We need the inlet of a pivoting pressure-washer coupler: it clicks into the wand and carries water and bending into the pivot. Take all lengths from its tip.

The wand's socket fixes the front: 11.61 mm diameter; nose 10.16 mm by 3 mm with R1.27; locking groove 9.40 mm, starting at 9 mm, its floor ending at 13.5 mm, with flanks of 30° and 45°; clear length 19.4 mm.

The back screws into a turning spool with an M10 × 0.75 thread. The spool's 14 mm seat lies at 31.0 mm, followed by an 11.4 mm recess, 2.4 mm deep, for a 9 × 1.5 O-ring. The port's floor is at 42.8 mm; keep its last 2.5 mm open for the water. Between 24.5 mm and the seat the plug passes through a 14 mm slot, whose ends stop its swing.

It is tightened dry to 12 Nm, sees 310 bar, and is bent by 8.4 Nm at the seat. Water, grit and salt are normal. Quantity: 20,000 a year.

Stainless 303 suits the wear of repeated coupling, though road salt can pit it. Turning it from 16 mm hexagon bar leaves a 4 mm band of spanner flats just behind the clear length, outside the slot.

Bending is the hard part. The neck is 13.5 mm, nearly the slot's width, and its flat end bears on the spool's seat. Tightening gives about 12 / (0.2 × 0.010) = 6 kN. Pressure on the 11.4 mm seal takes off 3.2 kN, and the rest just keeps the seat closed at 8.4 Nm.

The thread relief is 9 mm in diameter and 2.4 mm long, with R1 corners. It holds the O-ring and carries the preload. Ahead of it the bore narrows from 6.5 to 4 mm, which leaves 51 mm² of metal and 118 MPa of tension, before the torsion of tightening.

The plug ends at 40.3 mm, so 2.5 mm stays open below it for the water.

The part in OpenSCAD (millimetres):

```openscad
// Inlet plug.

$fn = 96;
eps = 0.01;

PLUG_THREAD = [10, 0.75];
PORT_SEAT = 5.8;
PLUG_D = 11.61;
NOSE_D = 10.16;
NOSE_L = 3;
NOSE_R = 1.27;
GROOVE_D = 9.4;
GROOVE_AT = 9;
GROOVE_L = 4.5;
PLUG_CLEAR = 19.4;
PLUG_AF = 16;
PLUG_HEX_L = 4;
PLUG_REACH = 36.8;
COLLAR_D = 15.5;
COLLAR_L = 0.6;
NECK_D = 13.5;
PLUG_SCREW_L = 9.3;
PLUG_RELIEF_D = 9;
PLUG_RELIEF_W = 2.4;
PLUG_RELIEF_R = 1;
PLUG_BORE = 6.5;
PLUG_BORE_L = 27;
TAIL_BORE = 4;
PLUG_L = PLUG_REACH - PORT_SEAT + PLUG_SCREW_L;

GROOVE_DEPTH = (PLUG_D - GROOVE_D) / 2;
HEX_END = PLUG_CLEAR + PLUG_HEX_L;
NECK_END = PLUG_L - PLUG_SCREW_L;
FILLET_OUT = PLUG_RELIEF_D / 2 + PLUG_RELIEF_R;
RELIEF_TOP = NECK_END + PLUG_RELIEF_W - PLUG_RELIEF_R;
RELIEF_ANGLE = acos((FILLET_OUT - PLUG_THREAD[0] / 2) / PLUG_RELIEF_R);

// Points of an arc about c, from angle a to angle b.
function arc(c, r, a, b) =
    let (n = ceil(abs(b - a) * $fn / 360))
    [for (i = [0:n]) let (t = a + (b - a) * i / n) c + r * [cos(t), sin(t)]];

// The room that a drill leaves from z = 0 down, with its point.
module drilled(d, depth, angle = 118) {
    rotate_extrude()
        polygon([
            [0, eps],
            [0, -depth - d / 2 / tan(angle / 2)],
            [d / 2, -depth],
            [d / 2, eps]
        ]);
}

module plug() {
    rotate_extrude()
        polygon(concat(
            [[TAIL_BORE / 2, 0]],
            // nose
            arc([NOSE_D / 2 - NOSE_R, NOSE_R], NOSE_R, -90, 0),
            [
                [NOSE_D / 2, NOSE_L],
                [PLUG_D / 2, NOSE_L + (PLUG_D - NOSE_D) / 2 * tan(30)],
                // groove
                [PLUG_D / 2, GROOVE_AT],
                [GROOVE_D / 2, GROOVE_AT + GROOVE_DEPTH / tan(30)],
                [GROOVE_D / 2, GROOVE_AT + GROOVE_L],
                [PLUG_D / 2, GROOVE_AT + GROOVE_L + GROOVE_DEPTH],
                [PLUG_D / 2, PLUG_CLEAR],
                // hexagon, with its corners bevelled
                [PLUG_AF / 2 - 0.1, PLUG_CLEAR],
                [PLUG_AF / 2 + 1.4, PLUG_CLEAR + 1.5 * tan(30)],
                [PLUG_AF / 2 + 1.4, HEX_END - 1.5 * tan(30)],
                // collar and neck
                [COLLAR_D / 2, HEX_END],
                [COLLAR_D / 2, HEX_END + COLLAR_L - 0.3],
                [COLLAR_D / 2 - 0.3, HEX_END + COLLAR_L],
                [NECK_D / 2, HEX_END + COLLAR_L],
                [NECK_D / 2, NECK_END]
            ],
            // thread relief
            arc([FILLET_OUT, NECK_END + PLUG_RELIEF_R], PLUG_RELIEF_R, 270, 180),
            arc([FILLET_OUT, RELIEF_TOP], PLUG_RELIEF_R, 180, 180 - RELIEF_ANGLE),
            // thread
            [
                [PLUG_THREAD[0] / 2, PLUG_L - 0.5],
                [PLUG_THREAD[0] / 2 - 0.5, PLUG_L],
                [TAIL_BORE / 2, PLUG_L]
            ]
        ));
}

module hexagon() {
    translate([0, 0, -eps])
        cylinder(d = PLUG_AF / cos(30), h = PLUG_L + 2 * eps, $fn = 6);
}

module bore() {
    rotate([180, 0, 0])
        drilled(PLUG_BORE, PLUG_BORE_L, 140);
}

difference() {
    intersection() {
        plug();
        hexagon();
    }
    bore();
}
```
